- Front skin of an instrument's keypad: fingers press it, and it keeps spills off the switches. 2,000 a year.
- Datum: the display's centre, on a console sloping 23°.
- It lies in a recess reaching 37.3 up, 90.7 left and 103.7 right. The lower edge is an arc of radius 686, from 171 down at the left to 137 down at the right.
- The circuit board beneath lies 0.3 below the console's face.
- Snap domes on it are 8.4 across and 0.9 high, with 0.45 travel at 2.5 N.
- Twelve domes: 26, 45 and 64 left; 95.5, 113.5, 131.5 and 149.5 down.
- Five more (right/down): 16/102, 82/21, 82/−1, 53/110, 85/110.
- A clear pane, 39 × 88, is bonded behind it over the display, lapped by 3 all round.
- Wiped with 70% ethanol; 5 to 40 °C.

One unbroken film covers all 17 switches, so a spill has no gap round a key to enter. PET stands up to ethanol and flexes without cracking. At 0.3 thick it fills the recess flush.

Each key is embossed 0.9 high, the height of its dome, so the finger meets the dome at once and the film needn't stretch first. The smallest keys are 9 × 15 at the foot, just enough to clear a dome 8.4 across.

The keys' flanks slope at 45°. Over such a flank the film grows 1/cos 45° = 1.4 times as long, and thins to about 0.21. At 60° it would double in length and thin to 0.15, where every press bends it.

The window is 33 × 82, which leaves the 3 mm lap for bonding the pane. The film is embossed hot over a tool, and a router then cuts the window and the bowed edge.

The part in CadQuery (millimetres):

```python
"""Keypad membrane. x runs up the slope and y to the left; the display's centre is at (147, -109), and the film's back at z = 0."""

from math import sqrt
import cadquery as cq

HALF = 227.5
BOW = 38
FILM = 0.3
KEYPAD_TOP, KEYPAD_Y, KEYPAD_INSET = 184, (-212, -19), 15
KEYS = [(-2.5 + 18 * row, -45 - 19 * column, 9, 15) for row in range(4) for column in range(3)]
KEYS += [(45, -125, 13, 21), (126, -191, 13, 19), (148, -191, 13, 19), (37, -162, 10, 17), (37, -194, 10, 17)]
KEY_RISE = 0.9
DISPLAY = (147, -109)
WINDOW = (33, 82)


def patch(length, width, r):
    return cq.Sketch().rect(length, width).vertices().fillet(r)


def drafted(x, y, sketch, z0, z1, draft):
    """The outline drawn from level z0 to z1, narrowing on the way by the draft."""
    return cq.Workplane("XY", origin=(x, y, z0)).placeSketch(sketch).extrude(z1 - z0, taper=draft)


def front(y):
    """The point at y on the bowed front edge, set in by the keypad's inset."""
    radius = (HALF**2 + BOW**2) / (2 * BOW)
    return (radius - BOW - sqrt((radius - KEYPAD_INSET) ** 2 - y**2), y)


low, high = KEYPAD_Y

result = (
    cq.Workplane("XY")
    .moveTo(*front(low))
    .lineTo(KEYPAD_TOP, low)
    .lineTo(KEYPAD_TOP, high)
    .lineTo(*front(high))
    .threePointArc(front((low + high) / 2), front(low))
    .close()
    .extrude(FILM)
)

for x, y, length, width in KEYS:
    key_face = patch(length, width, length / 2 - 0.1)
    result = result.union(drafted(x, y, key_face, FILM, FILM + KEY_RISE, 45))
    result = result.cut(drafted(x, y, key_face, 0, KEY_RISE, 45))

window = cq.Workplane("XY", origin=(*DISPLAY, 0)).placeSketch(patch(*WINDOW, 1)).extrude(FILM)
result = result.cut(window)
```
